- Sliding stem of the filling valve in a hand-held pipette filler. A finger on the trigger moves it 7 mm rearward, and a spring returns it.
- At rest, measured forward from the rear face of the valve's cover:
  - 0 mm: a DIN 6799 clip, size 2.3, lies on that face and holds the spring's 5 N
  - 1.2 to 2.5 mm: the cover's seal, an O-ring of 3.8 x 1 mm in a 5.6 mm pocket
  - 2.5 to 12.3 mm: 4 mm bore
  - 11.5 mm: shut-off O-ring, 2.2 x 1 mm
  - 14.3 mm: the pump's port, 1.4 mm across, whose edge no ring may rub
  - 13.3 to 33.8 mm: 4.79 mm bore
  - 24.3 mm: vent O-ring, 3 x 1 mm
  - 40.8 mm: end of the trigger's boss, with a 4 mm hole 7 mm deep
- Rings greased and squeezed 16 to 17%. Air must flow freely between them.
- A stroke may shift at most 3 µL of air on the pipette's side.
- 20,000 a year.

Two rings must stand at exact places on a slim shaft, so the stem is turned from free-cutting brass, 48.4 mm long.

Grooves of 3.12 and 2.33 mm leave 0.835 mm to their bores, which squeezes the 1 mm cords by 16.5%. Both grooves are 1.3 mm wide. A 4.7 mm guide runs in the 4.79 mm bore and keeps the stem straight.

Between the rings the stem is waisted to 3.6 mm. Even in the 4 mm bore that leaves 2.4 mm² for air, more than the port's 1.5 mm².

Behind the shut-off ring the tail is 3.94 mm thick, nearly filling its bore. A stroke therefore shifts only 0.37 mm² x 7 mm = 2.6 µL. The tail's end tapers to 3.2 mm, to enter the cover's seal without cutting it.

The clip's groove leaves 2.3 mm of brass, or 4.2 mm², so the spring's 5 N makes only 1.2 MPa. At the front, a 4.1 mm spigot, 6 mm long, presses into the trigger.

The part in build123d (millimetres):

```python
"""Long valve stem, at rest. z runs rearward, and the rear face of the valve's cover is at z = 36.3."""

from build123d import *

STAGGER = 5
TRAVEL = 7
BORE_D = 4.79
MOUTH_X = 7.5
BLOCK_END = 33.8
COVER_T = 2.5
GLAND_W = 1.3
RINGS = (12, 24.8)
GLAND_DS = (3.12, 2.33)
SPIGOT_D, SPIGOT_L, STEM_D, WAIST_D, TAIL_D, END_D, END_L, LAND = 4, 6, 4.7, 3.6, 3.94, 3.2, 1.6, 1.2  # the spigot is knurled
CLIP_GROOVE = 2.3
CLIP_T = 0.6
CLIP_SLOT = 0.7
STEM_X = MOUTH_X - TRAVEL  # the trigger's boss ends STAGGER ahead of this, at the stem's shoulder
CLIP_X = BLOCK_END + COVER_T  # at rest the clips lie on the cover


def turned(*profile):
    """A profile of (radius, z), revolved about z."""
    with BuildPart() as solid:
        with BuildSketch(Plane.XZ):
            Polygon(*profile, align=None)
        revolve()
    return solid.part


def stem_profile(longer=0):
    """(radius, z) from the spigot over guide, waist and tail to the end that takes the clip, without the grooves."""
    spigot, r, waist, tail, end = SPIGOT_D / 2 + 0.05, STEM_D / 2, WAIST_D / 2, TAIL_D / 2, END_D / 2
    shoulder, guide = STEM_X - longer, RINGS[0] + GLAND_W / 2
    return [(spigot - 0.3, shoulder - SPIGOT_L), (spigot, shoulder - SPIGOT_L + 0.8), (spigot, shoulder), (r, shoulder), (r, guide + 0.5), (waist, guide + LAND),
            (waist, RINGS[1] - 0.3), (tail, RINGS[1] + 0.3), (tail, CLIP_X - 1), (end, CLIP_X), (end, CLIP_X + END_L - 0.2), (end - 0.2, CLIP_X + END_L)]


def stem_grooves():
    """Diameter, middle and width of both glands and of the clip's groove."""
    return [*((d, z, GLAND_W) for d, z in zip(GLAND_DS, RINGS)), (CLIP_GROOVE, CLIP_X + CLIP_T - CLIP_SLOT / 2, CLIP_SLOT)]


longer = STAGGER

profile = stem_profile(longer)
with BuildPart() as stem:
    add(turned((0, profile[0][1]), *profile, (0, profile[-1][1])))
    with BuildSketch(Plane.XZ):
        for d, z, width in stem_grooves():
            with Locations((d / 2, z)):
                Rectangle(BORE_D, width, align=(Align.MIN, Align.CENTER))
    revolve(mode=Mode.SUBTRACT)

result = stem.part
```
